- This lid closes a robot arm's base, carries the base drive below it and the turntable's thrust bearing above. Datum: the housing's top face, z up, on the turning axis.
- Housing: 95 mm square outside with corners cut to 107 across; eight-sided inside, 86 across flats. Four M4 screws on a 68 mm square come up to z = 6.75.
- Drive: mounting face at z = -2.5, pilot 51.95 across and 3 high, eight M3 threads on a radius of 41, the first at 22.5°.
- Bearing stack from z = 0: shim 60 × 75 × 0.5, washer 55 × 78 × 1, needle cage 55 × 78 × 3, washer 1.
- Turntable: a 78 mm disc lands on the stack at z = 5.5; its pilot, 54.9 across, reaches down to z = 2.1. Its underside is at z = 8.
- Loads: 37 N m tilting, 36 N m drive torque.
- 300 a year, indoors.

Bearing and drive must share one axis, so the well and the pilot bore are milled in one set-up, from 6061. Printed plastic would creep under the needles and hold a poor thread for the M4 screws, which engage 6.75 mm here.

The well is 79 mm across and 7.5 deep. In its middle a ring 54.9 mm across rises to 1.7 mm: it centres the lower washer and stops 0.4 mm short of the turntable's pilot. A low step, 59.8 mm across, centres the shim.

The floor is 2.5 mm thick, just enough for countersunk M3 heads to lie flush under the washer. Eight notches in the well's wall make room for those heads. Drive torque loads each screw with 36 / (8 × 0.041) = 110 N. Below, the floor is an eight-sided key with 0.15 mm of play a side, so the lid can't turn in the housing. It is tumbled and anodised black.

The part in build123d (millimetres):

```python
"""Base lid. z = 0 lies on the housing, level with the floor of the thrust bearing's well."""

import math
from build123d import *

CLEAR = {2: 2.4, 3: 3.4, 4: 4.5}
SINK_D = 6.72
LEAD_IN = 0.4
BIG_R = 41
RIB_START = 22.5
BIG_PILOT_D = 52
HOUSING_W = 95
HOUSING_R = 53.5
HOUSING_BLEND = 8
HOUSING_WALL = 4.5
POST = 34
LID_T, LID_FLOOR, LID_PLAY, LID_WELL_D, LID_NOTCH_D = 7.5, 2.5, 0.15, 79, 7.5  # the lid's well, and its floor that keys into the housing
THRUST_BORE = 55
WASHER_T = 1
SHIM_BORE = 60
SHIM_T = 0.5
SHIM_PILOT_D, SHIM_PILOT_H = SHIM_BORE - 0.2, 0.25
RACE_PILOT_D = THRUST_BORE - 0.1


def polar(r, angle, centre=(0, 0)):
    return centre[0] + r * math.cos(math.radians(angle)), centre[1] + r * math.sin(math.radians(angle))


def ring(r, count, start=0, centre=(0, 0)):
    return [polar(r, start + 360 / count * k, centre) for k in range(count)]


def spots(points, z, way=1):
    """Places on the face at z that looks along way."""
    return [Location((x, y, z), (0 if way > 0 else 180, 0, 0)) for x, y in points]


def prism(sketch, z0, z1, mode=Mode.ADD):
    extrude(Pos(0, 0, min(z0, z1)) * sketch, abs(z1 - z0), dir=(0, 0, 1), mode=mode)


def rounds(points, d, z0, z1, mode=Mode.ADD):
    with Locations(*spots(points, (z0 + z1) / 2)):
        Cylinder(d / 2, abs(z1 - z0), mode=mode)


def bores(points, d, z0, z1):
    rounds(points, d, z0, z1, Mode.SUBTRACT)


def holes(places, d, depth):
    with Locations(*places):
        Cylinder(d / 2, depth, align=(Align.CENTER, Align.CENTER, Align.MAX), mode=Mode.SUBTRACT)


def countersinks(places, d, deep=None):
    with Locations(*places):
        Cone(d / 2 - (deep or d / 2 - 1), d / 2, deep or d / 2 - 1, align=(Align.CENTER, Align.CENTER, Align.MAX), mode=Mode.SUBTRACT)


def countersunk(places, depth, head=SINK_D):
    holes(places, CLEAR[3], depth)
    countersinks(places, head)


def spigot(centre, d, z0, z1):
    """A round boss from z0 with a lead-in at its end z1."""
    way = math.copysign(1, z1 - z0)
    rounds([centre], d, z0, z1 - way * LEAD_IN)
    with Locations(*spots([centre], z1, way)):
        Cone(d / 2, d / 2 - LEAD_IN, LEAD_IN, align=(Align.CENTER, Align.CENTER, Align.MAX))


def seat(centre, d, mouth, floor):
    """A round seat with a lead-in at its mouth."""
    bores([centre], d, mouth, floor)
    countersinks(spots([centre], mouth, mouth - floor), d + 2 * LEAD_IN, LEAD_IN)


def level(part, z):
    return max((f for f in part.faces().filter_by(Plane.XY) if abs(f.center().Z - z) < 1e-4), key=lambda f: f.area)


def grid(x, y, centre=(0, 0)):
    return [(centre[0] + i * x, centre[1] + j * y) for i in (-1, 1) for j in (-1, 1)]


RIBS = ring(BIG_R, 8, RIB_START)
POSTS = grid(POST, POST)


def housing_outline():
    with BuildSketch() as outline:
        Rectangle(HOUSING_W, HOUSING_W)
        Circle(HOUSING_R, mode=Mode.INTERSECT)
        fillet(outline.vertices(), HOUSING_BLEND)
    return outline.sketch


def housing_room(play=0):
    """Eight-sided, which leaves the corners solid for the screws"""
    with BuildSketch() as room:
        RegularPolygon(HOUSING_W / 2 - HOUSING_WALL - play, 8, major_radius=False, rotation=22.5)
    return room.sketch


LID_RING = SHIM_T + WASHER_T + 0.2

with BuildPart() as lid:
    prism(housing_room(LID_PLAY), -LID_FLOOR, 0)
    chamfer(level(lid.part, -LID_FLOOR).edges(), LEAD_IN)
    prism(housing_outline(), 0, LID_T)
    seat((0, 0), LID_WELL_D, LID_T, 0)
    rounds([(0, 0)], SHIM_PILOT_D, 0, SHIM_PILOT_H)
    spigot((0, 0), RACE_PILOT_D, SHIM_PILOT_H, LID_RING)
    seat((0, 0), BIG_PILOT_D, -LID_FLOOR, LID_RING)
    bores(RIBS, LID_NOTCH_D, 0, LID_T)
    countersunk(spots(RIBS, 0), LID_FLOOR)
    bores(POSTS, 4, 0, LID_T)

result = lid.part
```
